A laser cutter's cabinet stands on two hollow legs, and this part closes the top of a leg and holds the cabinet down. Measure from the leg's front plane and from the cabinet's underside.

The space for it lies between side sheets 47.6 mm apart, and between the front and rear sheets, whose inner faces are at 1.2 and 698 mm. Its upper face must be level with the top edges of the side sheets, so that the cabinet floor lies flat on all of them.

Three M8 screws come down through the floor on the leg's centreline, at 60, 350 and 640 mm, and end 14 mm below the cabinet's underside. They are tightened from inside the cabinet, when the leg is already closed. Loaded, the machine puts 150 kg x 9.81 / 2 = 740 N on each leg. Make 800 a year.

The screws arrive from above into a closed leg, so their threads must already be fixed in this part. It is a flat plate of 2 mm DC01, laser-cut to 47.6 x 696.8 mm to fill the space between the four leg sheets, and powder-coated after welding with the threads masked.

Three 10.5 mm holes locate M8 weld nuts on the underside. Threads cut in the plate would have 2 / 1.25 = 1.6 turns; a 6.5 mm high nut gives five. The nut ends 8.5 mm below the cabinet, so the 14 mm of screw passes right through it.

The weight itself presses the floor onto plate and side sheets. The plate bends mainly when a screw pulls on it, as when the machine is tilted or lifted by its cabinet. At 2 mm it is (2 / 1.2)³ = 4.6 times as stiff as 1.2 mm sheet.

CAD program (OpenSCAD, mm):

```openscad
// Leg top.

$fn = 96;

SHEET = 1.2;
PLATE = 2;
WELD_NUT_HOLE = 10.5; // M8
DEPTH = 700;
LEG_WIDTH = 50;
LEG_BOLT_Y = [60, 350, 640];
eps = 0.01;

width = LEG_WIDTH - 2 * SHEET;

difference() {
    translate([-width / 2, SHEET, -PLATE])
        cube([width, DEPTH - PLATE - SHEET, PLATE]);

    for (y = LEG_BOLT_Y)
        translate([0, y, -PLATE - eps])
            cylinder(d = WELD_NUT_HOLE, h = PLATE + 2 * eps);
}
```
